A thin nut on a valve stem loads the stem's packing. The stem turns a quarter turn and back at every stroke, and this part keeps the nut from unwinding. Heights from the nut's top face.
- Nut: M16 × 1, 20 mm across flats, 5 mm high.
- Stem: above the nut it is an 11 mm square with corners rounded to 14.7 mm.
- The drive bolted on above may come down to 0.8 mm from the nut, and must not press on this part.
- Disc springs 24 mm across lie directly under the nut.
- The well round the nut is 25 mm across, and 30 mm from 3.2 mm below the nut's top upward.
- The nut is retightened in service, so it must lock in small steps, and the part must lift off by hand.
- Damp, sometimes salty surroundings.
- Make 4,000 a year.

Only 0.8 mm is free above the nut, so the lock is a 0.6 mm sheet of 304, laser cut and bent, with 0.2 mm left under the drive. The drive also keeps it from climbing off.

An 11.2 mm square hole keys it to the stem. Two tabs, 9 mm wide and 4 mm long, hang beside opposite flats of the nut and end 1 mm above the disc springs. They stand 21.2 mm apart, so the cap drops on easily. With the play at the square, the nut can turn about 8° either way before it is caught, which is 0.02 mm on a 1 mm pitch.

The cap fits the square in two directions 90° apart, and the nut repeats every 60°. Together they give a locking position every 30°.

A 9 mm strip could not hold an 11.2 mm hole, so the middle widens to 19 × 17 mm. It stops 1.5 mm short of each bend, so only the narrow strip is bent. The tabs' corners clear the 25 mm well by 0.4 mm.

CAD program (FreeCAD, mm):

```python
"""Lock cap. Keyed to the stem's square; its tabs lie beside the nut's flats."""

import FreeCAD as App
import Part
from FreeCAD import Vector

SQUARE = 11
NUT_AF = 20
LOCK_T, LOCK_W, LOCK_TAB, LOCK_PLATE = 0.6, 9, 4, (19, 17)


def rounded_block(grow):
    """Block across the nut, from the tabs' ends up to z = grow, its top rounded along x."""
    width = NUT_AF + 2 * (LOCK_T + grow)
    block = Part.makeBox(LOCK_W, width, LOCK_TAB + grow, Vector(-LOCK_W / 2, -width / 2, -LOCK_TAB))
    edges = [e for e in block.Edges
             if abs(e.CenterOfMass.z - grow) < 1e-6 and abs(e.CenterOfMass.y) > 1]
    return block.makeFillet(LOCK_T + grow, edges)


tabs = rounded_block(LOCK_T).cut(rounded_block(0))

length, width = LOCK_PLATE
plate = Part.makeBox(length, width, LOCK_T, Vector(-length / 2, -width / 2, 0))
corners = [e for e in plate.Edges if abs(e.CenterOfMass.z - LOCK_T / 2) < 1e-6]
plate = plate.makeFillet(2, corners)

side = SQUARE + 0.2
square = Part.makeBox(side, side, 2, Vector(-side / 2, -side / 2, -1))

cap = tabs.fuse(plate).removeSplitter().cut(square).removeSplitter()

result = cap
Part.show(result)
```
